One long side of our sealed transformer tank is open, and this part closes it. It has two jobs: to cool the oil, and to flex with it, since the tank is completely full. Together with the flat back wall it must yield elastically to 6.3 litres of swelling.

Heights are from the underside of the tank's floor. The opening is 620 mm wide. Flat steel to lap on reaches 338 mm each way from its middle, and runs above the opening from 568 to 636. The floor's edge, 3 mm thick, closes the bottom. Outward there are 250 mm of room. Two 6 mm rods, 524 long, will tie the outermost edges together near top and bottom, and a 160 x 47 mm label needs a flat face toward one end.

We need about 2.2 m² of surface here. Pressure at mid-height runs from 35 kPa of suction to 34 kPa outward. Outdoors, -25 to +40 °C, oil up to 100 °C. 400 a year.

A flat sheet over this opening has about a sixth of the surface asked for, so the wall is corrugated: eleven hollow fins folded from one S235 strip, their ends pinched and welded shut. They give 11 x 2 x 0.175 x 0.56 = 2.2 m². At a pitch of 51 mm, 42 mm of air stays between them.

Depth and thickness follow from the flexing. A fin's side spans 175 mm between its folds, so 34 kPa bends these with 0.034 x 175² / 12 = 87 N mm per mm. In 1.5 mm sheet that is 232 MPa, and 238 under 35 kPa of suction, against a yield of 235, so it needs a pressure test. Fins 200 deep would reach 300 MPa, and 1.2 mm sheet 360. With 2 mm the sides would move less than half as far.

Under suction each side bows in by about 1.3 mm, which leaves over 3 of the 6 mm oil gap open.

The wall laps the steel beside the opening by 25.5 mm and that above by 22.

CAD program (CadQuery, mm):

```python
"""Fin wall."""

import cadquery as cq

FINS, FIN_PITCH, FIN_DEPTH = 11, 51, 176
FIN_GAP, FIN_T = 6, 1.5  # oil gap and sheet
FIN_WALL_H, FIN_RIM, FIN_END = 590, 15, 76  # the wall, and its flat margins for welding
FIN_EDGE_R = 2.8  # of the fold at the tip
FIN_PINCH, FIN_SEAM = 3, 1  # the ends are pinched shut, and their welded seams stand proud; the pinch is short
FIN_W = FIN_GAP + 2 * FIN_T
FIN_SPAN = (FINS - 1) * FIN_PITCH + FIN_W


def fin(inset):
    """The outside of one fin or, inset by the sheet, the oil in it."""
    half, end = FIN_W / 2 - inset, FIN_WALL_H / 2 - FIN_RIM + FIN_SEAM - inset
    seam, knee = FIN_T - inset / 3, end - FIN_PINCH + 2 * inset / 3
    side = [(seam, end), (half, knee), (half, -knee), (seam, -end)]
    profile = (
        cq.Workplane("XZ")
        .polyline(side + [(-x, -z) for x, z in side])
        .close()
        .extrude(-FIN_DEPTH)
    )
    return (
        cq.Workplane("XY")
        .box(2 * half, FIN_DEPTH - inset, FIN_WALL_H, centered=(True, False, True))
        .faces(">Y")
        .edges("|Z")
        .fillet(FIN_EDGE_R - inset)
        .intersect(profile)
    )


outside, oil = fin(0), fin(FIN_T)
wall = cq.Workplane("XY").box(FIN_SPAN + 2 * FIN_END, FIN_T, FIN_WALL_H, centered=False)
for k in range(FINS):
    place = (FIN_END + FIN_W / 2 + k * FIN_PITCH, 0, FIN_WALL_H / 2)
    wall = wall.union(outside.translate(place)).cut(oil.translate(place))

result = wall
```
